- The ring of a spinning motor bell: it holds 14 magnets and leads their flux from each to its neighbours.
- Datum: the motor's mounting face, z = 0.
- Magnets: outer faces on a 45.8 mm circle, from z = 10.25 to 22.75 mm, bonded with 0.1 mm of adhesive. Each pole gives 90 µWb.
- Bell cap: a 45.96 mm spigot reaches down to z = 19.75 mm, and a 49 mm rim rests on the ring at z = 25 mm; bonded.
- Below, the motor's leads lie up to z = 4.5 mm.
- Speed: up to 12,900 rpm, unloaded on a full 34 V pack; the magnets weigh 11 g in all.
- Outdoors, dry. 2,000 a year.

Flux needs iron, so aluminium is out, and mild steel carries it cheaply. Starting from tube, turning wastes little metal and makes bore and outside concentric.

The magnets and their bond set the bore at 46 mm. Each pole's flux splits two ways, so the wall carries 45 µWb. With a 1.5 mm wall and a height of 19 mm the section is 28.5 mm², and 45 / 28.5 gives 1.58 T, about as much as this steel takes before it saturates. A 1 mm wall would ask for 2.4 T.

The outside is thus 49 mm, flush with the cap's rim. The ring runs from z = 6 to 25 mm: it stays 1.5 mm above the leads and meets the rim at the top, where a 0.2 mm chamfer breaks the edges. At full speed its own mass and the magnets' make only about 11 MPa of hoop stress.

CAD program (FreeCAD, mm):

```python
"""Flux ring."""

import FreeCAD as App
import Part
from FreeCAD import Vector

BELL_D, RING_BORE, RING_Z, RING_TOP, RING_EDGE = 49, 46, 6, 25, 0.2  # the ring carries half a pole's 90 uWb at 1.6 T

ring = Part.makeCylinder(BELL_D / 2, RING_TOP - RING_Z, Vector(0, 0, RING_Z))
ring = ring.cut(Part.makeCylinder(RING_BORE / 2, RING_TOP - RING_Z, Vector(0, 0, RING_Z)))
top_edges = [e for e in ring.Edges if abs(e.CenterOfMass.z - RING_TOP) < 1e-4]
ring = ring.makeChamfer(RING_EDGE, top_edges)

result = ring
Part.show(result)
```
